Two spacers hold a sample tray in front of an instrument's chassis.

1. Datum: the chassis plate's front face. The tray's flange is to lie 19 mm in front of it and parallel to it.
2. Chassis and flange are each 2 mm sheet with a 4.5 mm hole on the spacer's axis. An M4 x 8 button head screw comes through each.
3. A probe can press on the tray with 18 N downward, 49 mm in front of the datum. Assume that one spacer takes it all.
4. The tray must come off while the spacers stay on the chassis.
5. Indoors, with occasional splashes of water.
6. 200 a year.

18 N at 49 mm makes 882 N mm at the chassis. I take 10 mm round bar: round the thread, 4 mm across, that gives about 9 MPa, and the end faces are broad enough to stand square on the sheet.

Aluminium bears that and the odd splash, and the post is turned and parted off in one clamping, so its two ends come out parallel.

Each end has its own M4 thread, so the tray's screw can be undone while the chassis screw keeps the post in place. A screw reaches 6 mm in past the 2 mm sheet. The threads are 7.5 mm deep, so it never bottoms. The tap drill's holes meet in the middle, which lets chips and washing liquid out. Both ends have a 0.3 mm chamfer.

CAD program (CadQuery, mm):

```python
"""Tray post."""

import cadquery as cq

PITCH = {1.6: 0.35, 2: 0.4, 2.5: 0.45, 3: 0.5, 4: 0.7, 5: 0.8, 6: 1}
LEAD_IN = 0.3
POST_D = 10
POST_L = 19
POST_THREAD = 7.5

post = (
    cq.Workplane("XY")
    .circle(POST_D / 2)
    .extrude(POST_L)
    .edges("%CIRCLE")
    .chamfer(LEAD_IN)
)

# The tap drill's hole right through, and a tapped hole from each end.
post = post.faces(">Z").workplane().hole(4 - PITCH[4])
post = post.faces(">Z").workplane().hole(4, POST_THREAD)
post = post.faces("<Z").workplane().hole(4, POST_THREAD)

result = post
```
